The robot's body has a sloping lid. Its middle, with crown, front slope and rear slope, exists already; you're doing the piece that closes its left side, to be welded in. 25 a year.

Datum: x from the robot's mid-plane, y rearward from the crease in the body's side wall, z up from the wall's rim. The crown's edge runs at x = 208, z = 193, from y = −53 to 369. From its ends the slopes' edges run straight down to the eave at z = 7: in front to x = 378, y = −600, at the rear to x = 413, y = 680. At the crease the eave is at x = 413. Below it the lid has an upright lip down to z = −17.

The lip presses on a sponge gasket from z = −15 to 0. A 5 mm thumb screw goes through at y = 294, z = −7.5. Rain, mud and hands.

Flat sheet can close this side if the surface is split at the crease. Behind it, crown edge and eave are parallel, so one flat panel at 42° does. In front, where the body tapers, a triangle closes the rest. I fold both from one blank, with a lip on each, so only the two lips need a weld between them at the crease.

The sheet is 1.2 mm stainless 304: it needs no paint, and the folds stiffen it. The inside bend radius is 6 mm, which is kind to hands. At the eave the bend is finished about 4 mm above the rim, so the gasket meets only flat lip. The lip also reaches 2 mm below the gasket and sheds water past it.

At the crease each lip stands back 0.2 mm for the weld. The eave bends stand back further and leave a hole there, about 3 mm wide and 5 mm high. It lies above the gasket, so the weld must fill it too, or rain gets in. Cut edges get a 0.25 mm chamfer by hand before folding. The screw's hole is 5.5 mm.

The model, in build123d:

```python
"""Left lid side. Here the crease is at y = 36 and the wall's rim at z = 825; x is as in the brief."""

import math
from build123d import *

SEAM, BEND_RELIEF = 0.2, 1  # at a welded sheet corner each edge, and each bend, stands back so far
EDGE_BREAK = 0.25  # chamfer on the cut edges that a hand meets, dressed at the bench
CLEAR = {3: 3.4, 4: 4.5, 5: 5.5, 6: 6.6, 8: 9, 10: 11, 12: 13, 16: 16.5}  # clearance holes
SKIN = 1.2
LID_BEND = 6
BODY_Y, BODY_HALF = (-560, 36, 712), (374, 409)  # nose, crease and tail; half width at the nose and from the crease on
GASKET = 3
LID_LIP, LID_EAVE, LID_TOP, LID_HALF, LID_Y = 808, 832, 1018, 208, (-17, 405)
LID_SCREW_Z = 817.5
LID_SCREW_Y = 330


def holes(plane, diameter, spots=((0, 0),), depth=None):
    """Holes square to the plane: right through, or to a depth."""
    with Locations(*[plane.location * Pos(*spot) for spot in spots]):
        Hole(diameter / 2, depth)


def fold(panels, thickness, radius, broken=0):
    """Sheet metal. Each panel is a flat polygon on one face of the sheet, the metal lying on the side from which the first
    runs anticlockwise. Each further panel is a flange: its first edge lies on an edge of an earlier panel and is bent there.
    Other edges that two panels share are corner seams. Broken is the chamfer on both sides of the blank's outline."""
    panels = [[Vector(point) for point in panel] for panel in panels]
    rims = lambda panel: list(zip(panel, panel[1:] + panel[:1]))
    normal = lambda panel: sum((a.cross(b) for a, b in rims(panel)), Vector()).normalized()
    lies_on = lambda point, a, b: (point - a).length + (b - point).length - (b - a).length < 1e-6
    setbacks, bends = [[0] * len(panel) for panel in panels], []
    for k in range(1, len(panels)):
        parent, rim = next((j, i) for j in range(k) for i, edge in enumerate(rims(panels[j])) if all(lies_on(p, *edge) for p in panels[k][:2]))
        a, b = rims(panels[parent])[rim]
        if (panels[k][1] - panels[k][0]).dot(b - a) > 0:
            panels[k] = panels[k][1::-1] + panels[k][:1:-1]
        along, up, turned_up = (b - a).normalized(), normal(panels[parent]), normal(panels[k])
        angle = math.atan2(up.cross(turned_up).dot(along), up.dot(turned_up))
        setbacks[parent][rim] = setbacks[k][0] = (radius if angle > 0 else radius + thickness) * math.tan(abs(angle) / 2)
        bends.append((parent, rim, k, along, up, angle))
    flats = []
    seams = [[not back and any(lies_on((a + b) / 2, *edge) for other in panels if other is not panel for edge in rims(other)) for (a, b), back in zip(rims(panel), backs)]
             for panel, backs in zip(panels, setbacks)]
    for panel, backs, panel_seams in zip(panels, setbacks, seams):
        lines = []
        for (a, b), back, seam in zip(rims(panel), backs, panel_seams):
            inward = normal(panel).cross(b - a).normalized()
            lines.append((a + inward * (back or SEAM * seam), (b - a).normalized(), inward))
        flats.append([p + way * ((q - p).dot(inward) / way.dot(inward)) for (p, way, _), (q, _, inward) in zip(lines[-1:] + lines, lines)])
    solids = [Solid.extrude(Face(Wire.make_polygon(flat)), normal(flat) * thickness) for flat in flats]
    if broken:
        for k, flat in enumerate(flats):
            middles = [(a + b) / 2 + normal(flat) * lift for (a, b), bent in zip(rims(flat), setbacks[k]) if not bent for lift in (0, thickness)]
            solids[k] = solids[k].chamfer(broken, None, [solids[k].edges().sort_by_distance(middle)[0] for middle in middles])
    for parent, rim, k, along, up, angle in bends:
        (a, b), (d, c) = rims(flats[parent])[rim], flats[k][:2]
        a, b = a + along * max((c - a).dot(along), 0), b + along * min((d - b).dot(along), 0)
        a, b = a + along * BEND_RELIEF * seams[k][1], b - along * BEND_RELIEF * seams[k][-1]
        centre = a - up * radius if angle > 0 else a + up * (radius + thickness)
        edge_face = Face(Wire.make_polygon([a, b, b + up * thickness, a + up * thickness]))
        bend = Solid.revolve(edge_face, abs(math.degrees(angle)), Axis(centre, along * math.copysign(1, angle)))
        solids.append(bend.chamfer(broken, None, bend.edges().filter_by(GeomType.CIRCLE)) if broken else bend)
    add(solids[0].fuse(*solids[1:], tol=2e-3 if broken else 1e-4))


def body_plan(offset=0):
    """The left half of the body's plan, moved outward by offset: nose corner, crease and tail corner."""
    return [(BODY_HALF[0] + offset, BODY_Y[0] - offset), (BODY_HALF[1] + offset, BODY_Y[1]), (BODY_HALF[1] + offset, BODY_Y[2] + offset)]


def upright(a, b, start, end):
    """A panel on the line a to b of a plan, between two heights."""
    return [(*a, start), (*b, start), (*b, end), (*a, end)]


broken = EDGE_BREAK

nose, crease, tail = body_plan(SKIN + GASKET)
front, rear = [(LID_HALF, y, LID_TOP) for y in LID_Y]
with BuildPart() as side:
    fold([[rear, front, (*crease, LID_EAVE), (*tail, LID_EAVE)], [front, (*crease, LID_EAVE), (*nose, LID_EAVE)],
          upright(crease, tail, LID_EAVE, LID_LIP), upright(nose, crease, LID_EAVE, LID_LIP)], SKIN, LID_BEND, broken)
    holes(Plane.YZ, CLEAR[5], [(LID_SCREW_Y, LID_SCREW_Z)])

result = side.part
```
